A small drone blows water mist from its tail, and this vessel holds the 5 g of water. Coordinates: x from the centreline, y forward, z up from the ground.

- It stands on a deck at z 32.5, between low ribs 16.8 mm apart. It may reach forward to y −36, including a 1.2 mm lid welded over its front end.
- The outlet unit closes against its rear face at y −60.2. A 5 mm wick passes there at z 41.3; two 1.7 mm screws join the two at x ±10.4, z 41.3, driven from the front. Round the wick, a silicone boot in the outlet unit presses on this face: 10.8 mm inside, 15 mm outside and 2.9 mm thick, in a recess 2.4 mm deep.
- Filling from above at (0, −45.5), through an 8.6 mm hole in the outer shell. The rim ends at z 58.5 and takes a rubber stopper for a 6 mm bore.
- A foam washer, 8.2 mm inside and 3 mm thick, seals against the shell at z 56.7.
- Must not leak onto the electronics beside it.
- Quantity: 50,000 yearly.

Five grams in this room calls for a box that uses nearly all the width between the ribs: 16.6 mm wide, 22.2 mm high and 23 mm long. With walls of 1.6 mm at the rear, thinning toward the front, it holds about 5.6 ml, which the water and the wick just about fill.

I mould it in ABS, which welds well to a lid of the same plastic. The core draws out through the open front, so the other five sides have no joint. Only the filler neck needs a slide.

The top lies at z 54.7, which squeezes the 3 mm washer to 2 mm. The neck is 8.1 mm outside and about 6 mm inside, and passes the shell's hole with 0.25 mm all round.

At the rear, two ears 1.6 mm thick reach out to x ±12.4 and carry the screw holes, so no screw enters the water. The wick's 5 mm hole in the end wall fits the wick closely, but felt lets water through. The seal there is the outlet's silicone boot, which the screws squeeze by 0.5 mm against the end wall round the hole, so I keep that face flat and smooth.

CAD program (build123d, mm):

```python
"""Tank."""

import math
from build123d import *

WALL = 1.2
DRAFT = 1.0
RIB_DRAFT = 0.6
SCREW_HOLE = 1.9
FRAME_Z = 31.3
FRAME_TOP = FRAME_Z + WALL
FILLER_Y = -45.5
FILLER_Z = 58.7
NECK_D = 8.2
NECK_BORE = 6
MIST_Z = 41.3
MIST_POST = (10.4, -65.8)
TANK_HALF, TANK_Y, TANK_TOP, TANK_EAR = 8.3, (-60.2, -37.2), 54.7, 1.6
WICK_D = 5
SIDES = (1, -1)
AFT = Plane.XZ  # sketches across the fuselage: (x, z), heights count toward the tail


def tan(degrees):
    return math.tan(math.radians(degrees))


def rect(x0, x1, y0, y1, r=0):
    return [(x0, y0, r), (x1, y0, r), (x1, y1, r), (x0, y1, r)]


def outline(points, grow=0.0, at=Plane.XY):
    """A closed wire through corners (u, v, radius), moved outward by grow."""
    spots = [Vector(p[0], p[1]) for p in points]
    way = math.copysign(1, sum(a.cross(b).Z for a, b in zip(spots, spots[1:] + spots[:1])))
    corners = []
    for k, p in enumerate(points):
        a, b = (spots[k] - spots[k - 1]).normalized(), (spots[(k + 1) % len(spots)] - spots[k]).normalized()
        corner = spots[k] + Vector(a.Y + b.Y, -a.X - b.X) * (way * grow / (1 + a.dot(b)))
        if len(p) < 3 or not p[2]:
            corners.append([corner])
            continue
        r, half = max(p[2] + grow * way * math.copysign(1, a.cross(b).Z), 0.25), math.acos(a.dot(b)) / 2
        corners.append([corner - a * r * math.tan(half), corner + (b - a).normalized() * r * (1 / math.cos(half) - 1), corner + b * r * math.tan(half)])
    corners, edges = [[at.from_local_coords(v) for v in c] for c in corners], []
    for c, after in zip(corners, corners[1:] + corners[:1]):
        edges += [Edge.make_three_point_arc(*c)] if len(c) == 3 else []
        edges.append(Edge.make_line(c[-1], after[0]))
    return Wire(edges)


def stack(points, levels, at=Plane.XY):
    """A ruled loft of one outline through levels (height, grow)."""
    return Solid.make_loft([outline(points, grow, at.offset(z)) for z, grow in levels], ruled=True)


def drafted(points, z0, z1, grow=0.0, draft=DRAFT, at=Plane.XY):
    """An outline drawn from z0 to z1, narrowing on the way."""
    return stack(points, [(z0, grow), (z1, grow - abs(z1 - z0) * tan(draft))], at)


def peg(x, y, d, tip, root, draft=RIB_DRAFT, at=Plane.XY):
    """A round boss or core pin that has its diameter at the tip and thickens toward the root."""
    plane, high = Plane(at.from_local_coords((x, y, tip)), z_dir=at.z_dir * (root - tip)), abs(root - tip)
    return Solid.make_cone(d / 2, d / 2 + high * tan(draft), high, plane) if draft else Solid.make_cylinder(d / 2, high, plane)


def bore(x, y, d, z0, z1, at=Plane.XY):
    return peg(x, y, d, z0, z1, 0, at)


TANK_SECTION = rect(-TANK_HALF, TANK_HALF, FRAME_TOP, TANK_TOP, 2.4)
TANK_SPLIT = TANK_Y[0] + TANK_EAR


def tank_room():
    return drafted(TANK_SECTION, -TANK_Y[0] - 1.5, -TANK_Y[1] - 2, -1.6, -RIB_DRAFT, AFT)


def filler_bore():
    return peg(0, FILLER_Y, NECK_BORE - 0.12, TANK_TOP - 3, 62)


with BuildPart() as tank:
    add(drafted(TANK_SECTION, -TANK_SPLIT, -TANK_Y[1], draft=RIB_DRAFT, at=AFT))
    add([drafted(plan, -TANK_Y[0], -TANK_SPLIT, draft=0, at=AFT) for plan in (TANK_SECTION, rect(-MIST_POST[0] - 2, MIST_POST[0] + 2, MIST_Z - 3, MIST_Z + 3, 1.5))])
    add(peg(0, FILLER_Y, NECK_D - 0.1, FILLER_Z - 0.2, TANK_TOP - 0.8))
    add(tank_room(), mode=Mode.SUBTRACT)
    add(filler_bore(), mode=Mode.SUBTRACT)
    add([bore(0, MIST_Z, WICK_D, -TANK_Y[0] + 1, -TANK_Y[0] - 3, AFT), *(bore(s * MIST_POST[0], MIST_Z, SCREW_HOLE, -TANK_Y[0] + 1, -TANK_SPLIT, AFT) for s in SIDES)], mode=Mode.SUBTRACT)

result = tank.part
```
